A spraying drone of 54 kg stands on two side frames, each joining a front and a rear leg. We need 40,000 a year.

Datum, in the frame's own plane: x aft, y up from the axis of the part that the feet clasp.

- Cast sockets for 22 mm round ends, 46 mm deep. The front end stops at (−212, 398), raked 25° from upright; the rear end at (216, 482), raked 20°. Both legs spread toward the ground. An M5 bolt crosses each, 28 mm from the end.
- Rubber feet, 34 mm long, clasp a straight 22 mm round at x = −292 and 306, y = 0, each with an M4 bolt. The ground is 15 mm below.
- A crossbar clamp grips the rear leg at y = 199, with an M4 bolt through it, square to the leg and 2° out of the frame's plane.
- Leave at least 60 mm over uneven ground midway between the feet.
- Each foot takes 280 N up and 140 N sideways.
- Wet fields and spray chemicals.

Every interface is a 22 mm round and all lie in one plane, so one bent tube can be both legs and the skid, with no joint to crack. I take 6061 with a 2 mm wall, bend it in the softer T4 temper and age it to T6 afterwards.

The worst place is the mouth of the rear socket, about 451 mm above the ground. The sideways load gives 140 N × 0.451 m = 63 N m; with the upward load's offset it comes to about 79 N m. Over a section modulus of 577 mm³ that is 137 MPa, well under the yield of the aged alloy.

All bends share a centreline radius of 45 mm, about twice the diameter, so one bending tool does them. They leave at least 40 mm of straight tube at each foot. Between the feet the skid rises by 77 mm, which puts its underside 81 mm above the ground. The holes are drilled after bending, in a jig, so that they keep their places. Powder coat protects the outside. The inside stays bare, and without a drain, spray that creeps in at the bolts would stand up to 7 mm deep in the low run at each foot and eat into the wall. So each low run has a 4 mm drain hole in its underside, just clear of the foot, at x = −316 and 330.

The model, in FreeCAD:

```python
"""Landing hoop."""

import FreeCAD as App
import Part
from FreeCAD import Vector
from math import cos, radians, sin, tan

FRAME_HEIGHT, FRAME_DIP = 512, 9
FRAME = App.Placement(Vector(0, 0, FRAME_HEIGHT), App.Rotation(Vector(1, 0, 0), FRAME_DIP))
FRAME_HALF = 32
FRONT = dict(way=-1, knee=-398, rake=25, socket=85)
REAR = dict(way=1, knee=391, rake=20, socket=66)
LID_T = 2.5
LEG_D, LEG_WALL, LEG_BEND, TRACK, SKID_Z, LEG_LEAN = 22, 2, 45, 438, 15, 6.2
SKID = [(-252, 0), (-170, 77), (188, 77), (268, 0)]
FEET = (-292, 306)
DRAINS, DRAIN_D = (-316, 330), 4  # in the underside of each low run, clear of the foot
SOCKET_GRIP = 46
SOCKET_BOLT = 18
BAR_UP = 199


def hoop_place(side):
    lean = radians(LEG_LEAN)
    return App.Placement(Vector(side * TRACK / 2, 0, SKID_Z),
                         App.Rotation(Vector(0, 1, 0),
                                      Vector(-side * sin(lean), 0, cos(lean)),
                                      Vector(cos(lean), 0, side * sin(lean))))


def on_leg(end, length):
    """A point of the hoop, so far up a leg from its knee."""
    rake = radians(end["rake"])
    return Vector(end["knee"] - end["way"] * length * sin(rake), length * cos(rake), 0)


def underside(end):
    """The level in the drone's main frame that a leg's socket is screwed against."""
    return -FRAME_HALF - (LID_T if end is FRONT else 0)


def leg_length(end):
    """From the knee to the main frame's underside."""
    to_frame = FRAME.inverse() * hoop_place(1)
    low, high = (to_frame.multVec(on_leg(end, k)).z for k in (0, 1))
    return (underside(end) - low) / (high - low)


BAR_ON_HOOP = on_leg(REAR, BAR_UP / cos(radians(REAR["rake"])))


def hoop_corners():
    front, rear = (on_leg(end, leg_length(end) - end["socket"] + SOCKET_GRIP) for end in (FRONT, REAR))
    return [front, Vector(FRONT["knee"], 0, 0), *[Vector(x, y, 0) for x, y in SKID],
            Vector(REAR["knee"], 0, 0), rear]


def bent_path(points, radius):
    """A wire through the points, with its corners rounded."""
    edges = []
    start = points[0]
    for before, corner, after in zip(points, points[1:], points[2:]):
        back = (before - corner).normalize()
        ahead = (after - corner).normalize()
        half = back.getAngle(ahead) / 2
        bend_start = corner + back * (radius / tan(half))
        bend_end = corner + ahead * (radius / tan(half))
        middle = corner + (back + ahead).normalize() * (radius / sin(half) - radius)
        edges.append(Part.LineSegment(start, bend_start).toShape())
        edges.append(Part.Arc(bend_start, middle, bend_end).toShape())
        start = bend_end
    edges.append(Part.LineSegment(start, points[-1]).toShape())
    return Part.Wire(edges)


def through(point, direction, d):
    """A drill right through the tube, across its centre line at the point."""
    return Part.makeCylinder(d / 2, LEG_D + 2, point - direction * (LEG_D / 2 + 1), direction)


corners = hoop_corners()
path = bent_path(corners, LEG_BEND)


def rod(radius):
    """A solid round bar along the path."""
    profile = Part.Wire([Part.Circle(corners[0], corners[1] - corners[0], radius).toShape()])
    return path.makePipeShell([profile], True, False)


across = Vector(0, 0, 1)
bar_rake = radians(REAR["rake"])
HOOP_HOLES = [*[through(on_leg(end, leg_length(end) - end["socket"] + SOCKET_BOLT), across, 5.2) for end in (FRONT, REAR)],
              *[through(Vector(x, 0, 0), across, 4.2) for x in FEET],
              *[Part.makeCylinder(DRAIN_D / 2, LEG_WALL + 2, Vector(x, -LEG_D / 2 - 1, 0), Vector(0, 1, 0))
                for x in DRAINS],  # through the lower wall only
              through(BAR_ON_HOOP, Vector(cos(bar_rake), sin(bar_rake), 0), 5.2)]

hoop = rod(LEG_D / 2).cut(rod(LEG_D / 2 - LEG_WALL))
for hole in HOOP_HOLES:
    hoop = hoop.cut(hole)

result = hoop
Part.show(result)
```
